Each arm joint of a spraying drone needs a fixed stud for a steel hook lever to pull on with about 1.6 kN, square to the stud. Measured outwards from the aluminium joint's pad, the stud sits in an 8 mm pilot 2 mm deep with an M6 thread behind it that ends at a cable passage 10 mm down; the lever lies on the pad, 3 mm thick here with a notch for an 8 mm pin, and an M6 thumb nut with 10 mm of thread clamps it. The lever's notch slides on the stud whenever the arm is folded, in rain and chemical mist. Yearly need: 1,200.

A plain M6 stud would take the hook's side pull on its thread. Here an 8 mm land, turned to 7.97, spans the joint's surface: 2 mm sits in the pilot and 2.8 mm stands proud for the lever. Shear in the land is 1,600 / 50 = 32 MPa. The land ends 0.2 mm below the lever's outer face, so the nut clamps the lever and not the stud.

Both ends are M6. The inner end stops 9.5 mm below the pad, short of the cable passage. The outer end reaches 15 mm, past the end of the nut's thread. A 2 mm relief of 4.4 mm diameter beside each shoulder lets the thread finish cleanly and the shoulder seat flat.

The sliding notch would score a soft pin, so the stud is turned from 420 stainless and hardened to 45 HRC. Thread lock sets it for good.

CAD program (CadQuery, mm):

```python
"""Lock stud. The hinge's pad at z = 0. It is set for good with thread lock, M6 at both ends."""

import cadquery as cq

STUD_FIT = 7.97
STUD_PILOT = 2
STUD_TAIL = 7.5
STUD_LAND = 2.8
STUD_END = 15
RELIEF_D, RELIEF_W = 4.4, 2  # DIN 76 thread relief for M6


def turned(*profile):
    """A solid of revolution about z from its corners (r, z)."""
    return cq.Workplane("XZ").polyline(profile).close().revolve(360, (0, 0), (0, 1))


r, neck, foot = STUD_FIT / 2, RELIEF_D / 2, -STUD_PILOT - STUD_TAIL

result = turned((0, foot), (2.3, foot), (3, foot + 0.7), (3, -STUD_PILOT - RELIEF_W), (neck, -STUD_PILOT - RELIEF_W), (neck, -STUD_PILOT), (r, -STUD_PILOT),
              (r, STUD_LAND), (neck, STUD_LAND), (neck, STUD_LAND + RELIEF_W), (3, STUD_LAND + RELIEF_W), (3, STUD_END - 0.7), (2.3, STUD_END), (0, STUD_END))
```
